- Hinge pin between a robot's wheel-carrying arm and its chassis. It must stay fast in the arm and turn in the chassis.
- Datum: the arm's outer face, measured inward.
- Arm: 20 thick, bore 20.00.
- Chassis block: two bronze bushes, bore 20.04, each 20 long, with thrust faces at 20.1 and 86.1.
- Load: 1.4 kN across the pin, at the middle of the arm's thickness.
- Motion: about 4° each way, all day.
- The arm may shift no more than 0.3 along the axis.
- Free room: 10 outside the arm, 50 beyond the last bush.
- Must come apart for new bushes. Dry indoor air; 400 a year.

Two fits are needed on one nominal 20 mm. The first 19 mm are turned to 20.04, a press fit in the arm. The rest is 19.96 and runs with 0.08 mm of play in the bushes. The smaller end goes in first, so it passes the arm's bore freely.

The load acts 20 mm outside the middle of the outer bush: 1.4 kN × 20 mm = 28 N m, or 36 MPa in a 20 mm bar. C45 carries that easily and wears better than mild steel. It is blackened, which hardly changes the fits.

A head 23 mm across and 3 thick stops the pin on the arm's outer face. At the far end a 19 mm groove takes a standard 20 mm circlip, 86.2 mm from that face, which leaves 0.2 mm of end play, or 0.3 with the clip's own play in its groove. With the clip off, arm and pin draw out together. The end carries a 1 mm chamfer to find the bushes.

The model, in CadQuery:

```python
"""Pivot pin. Pressed into the swing arm; it turns in the block's two bushes."""

import cadquery as cq

SWING_T = 20
PIN_D = 20
BUSH_FLANGE = (32, 3)
END_PLAY = 0.1
PIVOT_BLOCK = (60, 60, 46)

CLIP_Z = SWING_T + PIVOT_BLOCK[0] + 2 * (BUSH_FLANGE[1] + END_PLAY)
CLIP_GROOVE, CLIP_WIDTH = 19, 1.3  # DIN 471 20 x 1.2
PIVOT_PIN = [
    (0, -3),
    (11.5 - 0.5, -3),
    (11.5, -3 + 0.5),
    (11.5, 0),
    (PIN_D / 2 + 0.02, 0),
    (PIN_D / 2 + 0.02, SWING_T - 1),
    (PIN_D / 2 - 0.02, SWING_T),
    (PIN_D / 2 - 0.02, CLIP_Z + 5 - 1),
    (PIN_D / 2 - 0.02 - 1, CLIP_Z + 5),
    (0, CLIP_Z + 5),
]

pin = cq.Workplane("XZ").polyline(PIVOT_PIN).close().revolve(360, (0, 0, 0), (0, 1, 0))
groove = (
    cq.Workplane("XY", origin=(0, 0, CLIP_Z))
    .circle(PIN_D / 2)
    .circle(CLIP_GROOVE / 2)
    .extrude(CLIP_WIDTH)
)

result = pin.cut(groove)
```
